- Finger grip for one half of a pair of thinning scissors. Each pair uses two, the second turned over about the x axis: 100,000 a year.
- Datum: scissors' pivot at x = y = 0; z = 0 is the plane where the blades meet.
- Carries a hardened steel tang. It enters at x = 29.2 as a flat shank, z = 0 to 2, y = 2.7 to 8.0. Between x = 32 and 38 it steps over to lie centred on z = 0, 2.5 mm thick, and it ends at x = 56.8. It has a notch and a flared end.
- The finger opening is at least 25 x 17 mm, centred near x = 84, y = 15.
- When shut, the two handles meet at y = 0 and stop the blades.
- The other blade lies at z = -2 to 0. With the scissors 153.5 degrees open, its back meets the handle's mouth and stops there.
- Room: x up to 115, y up to 32.
- Loads: 150 N toward -y at x = 84 when shut; 30 N there while cutting.
- Held for hours; wet hands, disinfectant.

The squeeze of 150 N decides the material and the place of the stop. A tapered boss at x = 88.5 meets its opposite number only 4.5 mm from the finger's line, so little load reaches the tang. At most the 3.5 mm ring wall carries 150 x 4.5 / 12.7 mm³ = 53 MPa as a plain rectangle. Its rounded edges leave only about 9.7 mm³, which makes it 70 MPa. That is too much for ABS, so the handle is 30% glass-filled polyamide 6, which bears about 100 MPa even when damp.

It is moulded directly round the tang, whose notch and flare lock it in. A thickness of 6.2 mm leaves 1.1 mm of plastic over the shank's outer face at the mouth and 1.85 mm on each face of the centred tang, so it shrinks evenly.

The parting lies at z = 0, with 1.5 degrees of draft. Being symmetrical there except at the mouth, the piece works either way up. The opening is an egg of 28 x 19.5 mm laid lengthwise, which keeps the grip narrow. Its edges are rounded 2 mm for the fingers.

The part in CadQuery (millimetres):

```python
"""Handle."""

from math import cos, radians, tan
import cadquery as cq

BLADE_T, STRIP_T = 2, 2.5  # the tang keeps the strip's thickness
HALF_WIDTH = 6  # at the pivot
FRONT_ANGLE = 4  # the front is the line of the tooth tips, which runs on into the shank
GROUND_X = 31  # the inner face is ground to here
CRANK_X, CRANK_ANGLE, CRANK_R = 32, 10, 4  # the tang steps over into the middle of the handle
COVER = 1.1  # plastic over the steel at the mouth
HANDLE_T, DRAFT = 2 * (BLADE_T + COVER), 1.5
MOUTH_X, MOUTH_Y, MOUTH_ANGLE, RAMP_L = 29.2, 5.5, 6.5, 4.5
OUTER_R, INNER_R = 1, 2
STOP_X, STOP_H = 88.5, 2.6
STOP_FACE, STOP_FOOT = (5, 3), (8, 4.6)  # length and height of the oval boss


def front_y(x):
    return HALF_WIDTH + x * tan(radians(FRONT_ANGLE))


SHANK = [(18, 1, 0),
         (45, 5.1, 3), (48.5, 6.9, 2.5), (51.5, 5.9, 2), (57, 6.6, 1.5), (56, 12.3, 1.5), (46, 10.1, 20),
         (30, front_y(30), 20), (18, front_y(18), 0)]  # the tang is flared, and notched where the moment is low, to key it into the plastic
CRANK_END_X = CRANK_X + BLADE_T / 2 / tan(radians(CRANK_ANGLE))
MITRE = STRIP_T / 2 * tan(radians(CRANK_ANGLE / 2))
STRIP = [(0, (BLADE_T - STRIP_T) / 2, 0), (CRANK_X - MITRE, (BLADE_T - STRIP_T) / 2, CRANK_R),
         (CRANK_END_X - MITRE, -STRIP_T / 2, CRANK_R + STRIP_T), (STOP_X, -STRIP_T / 2, 0),
         (STOP_X, STRIP_T / 2, 0), (CRANK_END_X + MITRE, STRIP_T / 2, CRANK_R),
         (CRANK_X + MITRE, (BLADE_T + STRIP_T) / 2, CRANK_R + STRIP_T), (0, (BLADE_T + STRIP_T) / 2, 0)]  # as (x, z, radius)
HANDLE_OUTLINE = [(28, 1.5, 0), (64, 6.8, 110), (91.1, 0.6, 15.5), (103.9, 8.5, 9), (97.5, 22, 26), (80.2, 35.1, 16.5), (62.2, 15.5, 26),
                  (48.6, 11.5, 80), (28, 8.9, 0)]  # the mouth's side walls are thick enough to fill
RING_OPENING = [(65.6, 12.7, 7.5), (82.6, 4.7, 29.5), (101.2, 7.1, 6.5), (93, 22.4, 19.5), (81.4, 26.9, 10.5), (74, 22.9, 16)]


def rounded(corners, plane="XY"):
    """A closed outline, from corners given as (x, y, radius)."""
    points = [cq.Vector(x, y, 0) for x, y, _ in corners]
    path = cq.Workplane(plane)
    for i, (_, _, r) in enumerate(corners):
        corner = points[i]
        before = (corner - points[i - 1]).normalized()
        after = (points[(i + 1) % len(points)] - corner).normalized()
        half = before.getAngle(after) / 2
        start = corner - before * (r * tan(half))
        path = path.lineTo(start.x, start.y) if i else path.moveTo(start.x, start.y)
        if r:
            middle = corner + (after - before).normalized() * (r / cos(half) - r)
            end = corner + after * (r * tan(half))
            path = path.threePointArc((middle.x, middle.y), (end.x, end.y))
    return path.close()


def make_tang():
    """The cranked strip, cut to the shank's outline and ground on both faces up to the crank."""
    inner = cq.Workplane(origin=(0, 0, -STRIP_T)).box(GROUND_X, 4 * HALF_WIDTH, STRIP_T, centered=(False, True, False))
    outer = cq.Workplane(origin=(0, 0, BLADE_T)).box(CRANK_END_X, 4 * HALF_WIDTH, STRIP_T, centered=(False, True, False))
    return (
        rounded(STRIP, "XZ").extrude(3 * HALF_WIDTH, both=True)
        .intersect(rounded(SHANK).extrude(STRIP_T, both=True))
        .cut(inner)
        .cut(outer)
    )


def handle_body():
    """The handle's outside, parted at z = 0."""
    body = (
        rounded(HANDLE_OUTLINE).extrude(HANDLE_T / 2, taper=DRAFT)
        .faces(">Z").edges("not <X").fillet(OUTER_R)
        .cut(rounded(RING_OPENING).extrude(HANDLE_T / 2, taper=-DRAFT))
    )
    ring_edges = body.faces(">Z").val().innerWires()[0].Edges()
    body = body.newObject(ring_edges).fillet(INNER_R).mirror("XY", union=True)
    # The mouth, with a ramp on the side that passes the other blade
    mouth = (
        cq.Workplane("XZ")
        .polyline([(0, -COVER), (0, HANDLE_T / 2), (-RAMP_L, HANDLE_T / 2), (-RAMP_L, -HANDLE_T / 2), (RAMP_L, -HANDLE_T / 2)])
        .close()
        .extrude(HALF_WIDTH, both=True)
        .rotate((0, 0, 0), (0, 0, 1), MOUTH_ANGLE)
        .translate((MOUTH_X, MOUTH_Y, 0))
    )
    # The closing stop
    stop = (
        cq.Workplane("XZ", origin=(STOP_X, 0, 0))
        .ellipse(STOP_FACE[0] / 2, STOP_FACE[1] / 2)
        .workplane(offset=-STOP_H)
        .ellipse(STOP_FOOT[0] / 2, STOP_FOOT[1] / 2)
        .loft()
    )
    return body.cut(mouth).union(stop)


result = handle_body().cut(make_tang())  # both tangs are alike
```
